Each suction cup of a glass lifter rocks a few degrees on its beam. This part is the surface it turns on.

- Two plain bushes in the beam have a 16 mm bore. Their flanges stand 52 mm apart over the outside.
- The cup's aluminium bracket has two cheeks, 52.5 mm apart inside, which straddle the flanges.
- An M10 bolt through both cheeks is tightened to 25 N m. It must not pinch the bushes.
- The part is slid in from the side before the bracket goes on.
- Worst loads: 1.67 kN across the axis, and 45 N m that tilts the part in its bushes.
- Washing water reaches it, and nobody will grease it.
- 1,200 a year.

The bolt needs something solid to tighten against, or it would draw the cheeks onto the bush flanges. A sleeve 52.4 mm long does this. It slides between cheeks 52.5 mm apart, and the bolt closes the last 0.1 mm. The flanges measure 52 mm, so 0.4 mm of end play remains.

The outside is 15.95 mm, for 0.05 mm of play in the bushes. The 10.5 mm bore clears the bolt.

At 25 N m the bolt pulls roughly 25 / (0.2 x 0.010) = 12.5 kN. Over the end ring, 14.95 mm outside and 10.5 mm inside, that presses on the cheeks with about 140 MPa, which the aluminium bears.

Stainless 304 stays smooth in the wet without grease. The part is turned from bar in one set-up, with a 0.5 mm lead-in at each end for the bushes.

The part in FreeCAD (millimetres):

```python
"""Pivot journal."""

import FreeCAD as App
import Part
from FreeCAD import Vector

TUBE = 50
BUSH_BORE = 16
BUSH_FLANGE = 1
JOURNAL_D, JOURNAL_BORE, JOURNAL_LEAD = BUSH_BORE - 0.05, 10.5, 0.5
CLEVIS_GAP = TUBE + 2 * BUSH_FLANGE + 0.5
JOURNAL_LENGTH = CLEVIS_GAP - 0.1  # it slides in; at 25 N m the bolt draws the cheeks onto it

journal = Part.makeCylinder(JOURNAL_D / 2, JOURNAL_LENGTH)
journal = journal.makeChamfer(JOURNAL_LEAD, [e for e in journal.Edges if isinstance(e.Curve, Part.Circle)])
journal = journal.cut(Part.makeCylinder(JOURNAL_BORE / 2, JOURNAL_LENGTH + 2, Vector(0, 0, -1)))

result = journal
Part.show(result)
```
